- Carries a servo motor's rotor, brake hub and encoder, and drives the machine. Datum: motor's mounting face, z to the rear, mm.
- Machine hub: 19 h6 to z -35, key 6 x 6 x 25 centred at -20.5, M6 thread 15 deep; the hub must stop short of a pilot at z -3.
- Lip seal: on 20, z -2.5 to 2.5.
- Bearings: 20 x 14 from z 5.5, pushed rearward by 70 N; 15 x 11 from z 118.5, held both ways.
- Rotor core: bore 24.04, z 25.5 to 65.5, with a tab 4 wide reaching in to 10.5 from the axis; a 2 mm ring, bore 23.97, pressed on at each end.
- Brake hub: bore 20 H7, z 77.3 to 91.3, key 6 x 6 x 12.
- Brake body: bore 21, from z 96.
- Encoder: 1:10 taper, 9 across at z 135, M4 draw screw.
- Loads: 7.2 N m; 335 N radial at z -20.5; 167.5 N axial.
- 20,000 a year.

Everything threads on from one end or the other, so the shaft is thickest near the front and steps down both ways. A 27 mm collar stops the front bearing on one side and the rotor's ring on the other. Rearward follow 24, 23, 20, 19.4, 15 and the 9 mm taper.

C45 is turned and its keyways milled; then seats and taper are ground between centres. Reliefs 0.25 mm deep let the wheel run out. The one beside the front bearing sees the most bending, about 15 MPa, which is low for this steel.

At z -4.5 the shaft steps from 19 to 20 mm. A machine hub stops there, 1.5 mm clear of the pilot.

The core's keyway runs on over the neck, since the sheets' tabs must pass it from the rear. The brake hub's seat is drawn 0.03 mm tight. A shoulder and a circlip groove hold the rear bearing. The encoder end has an M4 thread.

The part in CadQuery (millimetres):

```python
"""Shaft."""

from math import radians, tan
import cadquery as cq

PILOT_H = 3
PITCH = {2.5: 0.45, 3: 0.5, 4: 0.7, 6: 1, 8: 1, 10: 1}
FRONT_BEARING = (20, 47, 14)  # 6204
REAR_BEARING = (15, 35, 11)  # 6202
WAVE_Z = 4
WAVE_H = 1.5
FRONT_BEARING_Z = WAVE_Z + WAVE_H
COLLAR_Z = FRONT_BEARING_Z + FRONT_BEARING[2]
WALL_Z = 115
REAR_BEARING_Z = 118.5
REAR_SHOULDER_Z = REAR_BEARING_Z + REAR_BEARING[2]
SHAFT_CLIP = (14.3, 1.1, 1)  # DIN 471 15
STACK = 40
STACK_Z = 25.5
STACK_END = STACK_Z + STACK
TAB = (4, 1.5)
RING = (42, 2)
PRESS = 0.03
SHAFT_D = 18.99
SHAFT_L = 35
SHOULDER_Z = -PILOT_H - 1.5  # a hub stops here, clear of the pilot
KEY = (6, 25)
KEYWAY_W = 5.97  # P9
KEY_Z = -20.5
KEY_FLOOR = 15.5
END_TAP = (6, 15)
SEAT_FIT = 0.01  # m5
COLLAR_D = 27
CORE_SEAT = 24
CORE_SEAT_END = STACK_END + RING[1] + 1
NECK_D = 23
HUB_SEAT = 20
BACK_D = 19.4
RELIEF = (2, 0.25)  # width and depth of the grinding reliefs
RING_RELIEF = 0.8
TAPER = (9, 135, 146)  # large diameter, from, to; 1:10
TAPER_SMALL = TAPER[0] - (TAPER[2] - TAPER[1]) / 10
TAIL_Z = 133
TAIL_TAP = (4, 10.5)
END_CENTRE, TAIL_CENTRE = 7.5, 5.2  # 60 degree centres
BRAKE_H = 19
POLE_Z = WALL_Z - BRAKE_H
BRAKE_GAP = 0.2
ARMATURE_T = 3.8  # 4 mm strip, ground on both faces
ARMATURE_Z = POLE_Z - BRAKE_GAP - ARMATURE_T
HUB = (30, 14)  # across flats, length
HUB_Z = ARMATURE_Z - 0.7 - HUB[1]
HUB_KEY_L = 12


def turned(points):
    """The half section of a turned outline."""
    return cq.Workplane("XZ").polyline([(d / 2, z) for d, z in points]).close()


def drilled(thread, depth, run_out=3):
    """Depth of the hole for a thread of that depth; the run-out is in pitches."""
    return depth + run_out * PITCH[thread]


def tapped(thread, depth, run_out):
    """Half section of a blind tapped hole that opens at z = 0 and runs toward -z."""
    core, floor = thread - PITCH[thread], -drilled(thread, depth, run_out)
    return turned([(0, 0), (thread, 0), (thread, -depth), (core, -depth), (core, floor), (0, floor - core / 2 * tan(radians(31)))])


def tapped_hole(thread, depth, run_out=3):
    return tapped(thread, depth, run_out).revolve(360, (0, 0, 0), (0, 1, 0))


FRONT_JOURNAL, REAR_JOURNAL = FRONT_BEARING[0] + SEAT_FIT, REAR_BEARING[0] + SEAT_FIT
RING_Z = STACK_Z - RING[1]
HUB_SEAT_END = HUB_Z + HUB[1] + 1


def shaft_front(grind=0):
    """The drive end from its tip to the collar; grind is the stock left on the ground diameters."""
    end, journal = SHAFT_D + grind, FRONT_JOURNAL + grind
    return [(SHAFT_D - 2, -SHAFT_L), (end, 1 - SHAFT_L + grind / 2), (end, SHOULDER_Z - grind / 2), (journal - 0.2, SHOULDER_Z - grind / 2), (journal, SHOULDER_Z + 0.3), (journal, COLLAR_Z),
            (COLLAR_D - 0.6, COLLAR_Z), (COLLAR_D, COLLAR_Z + 0.3), (COLLAR_D, RING_Z)]


def shaft_rear(grind=0):
    """The rear part from the encoder's taper to the collar."""
    journal, hub, core = REAR_JOURNAL + grind, HUB_SEAT + PRESS + grind, CORE_SEAT + grind
    return [(TAPER_SMALL + grind, TAPER[2]), (TAPER[0] + grind, TAPER[1]), (TAPER[0] + grind, TAIL_Z), (REAR_JOURNAL - 1, TAIL_Z), (journal, TAIL_Z - 0.8),
            (journal, REAR_BEARING_Z), (BACK_D, REAR_BEARING_Z), (BACK_D, HUB_SEAT_END + 1), (hub, HUB_SEAT_END - 1.6 * grind), (hub, HUB_Z),
            (NECK_D, HUB_Z), (NECK_D, CORE_SEAT_END + 1.5), (core, CORE_SEAT_END - 1.5 * grind), (core, RING_Z), (COLLAR_D, RING_Z)]


SHAFT_GROOVES = [(FRONT_JOURNAL - 2 * RELIEF[1], COLLAR_Z - RELIEF[0], RELIEF[0]), (REAR_JOURNAL - 2 * RELIEF[1], REAR_BEARING_Z, RELIEF[0]),
                 (SHAFT_CLIP[0], REAR_SHOULDER_Z, SHAFT_CLIP[1]), (TAPER[0] - 2 * RELIEF[1], TAIL_Z, RELIEF[0]),
                 (HUB_SEAT - 2 * RELIEF[1], HUB_Z, RELIEF[0]), (CORE_SEAT - 2 * RELIEF[1], RING_Z, RING_RELIEF)]  # root, from, width
KEYWAYS = [(KEY_Z, KEY[1], KEYWAY_W, KEY_FLOOR - SHAFT_D / 2), (HUB_Z + HUB[1] / 2, HUB_KEY_L, KEYWAY_W, HUB_SEAT / 2 - 3.5),
           ((RING_Z + HUB_Z + 2.25) / 2, HUB_Z + 2.25 - RING_Z, TAB[0] + 0.1, CORE_SEAT / 2 - TAB[1] - 0.2)]  # middle, length, width, floor

shaft = turned([(0, -SHAFT_L)] + shaft_front() + shaft_rear()[-2::-1] + [(0, TAPER[2])]).revolve(360, (0, 0, 0), (0, 1, 0))

for root, start, width in SHAFT_GROOVES:
    groove = turned([(root, start), (COLLAR_D, start), (COLLAR_D, start + width), (root, start + width)])
    shaft = shaft.cut(groove.revolve(360, (0, 0, 0), (0, 1, 0)))

for end, turn, (thread, depth), centre in ((-SHAFT_L, 180, END_TAP, END_CENTRE), (TAPER[2], 0, TAIL_TAP, TAIL_CENTRE)):
    cone = turned([(0, 0), (centre, 0), (0, -centre / 2 / tan(radians(30)))]).revolve(360, (0, 0, 0), (0, 1, 0))
    for tool in (tapped_hole(thread, depth), cone):
        shaft = shaft.cut(tool.rotate((0, 0, 0), (1, 0, 0), turn).translate((0, 0, end)))

for middle, length, width, floor in KEYWAYS:
    keyway = cq.Workplane("YZ", origin=(floor, 0, middle)).slot2D(length, width, 90).extrude(COLLAR_D)
    shaft = shaft.cut(keyway)

result = shaft
```
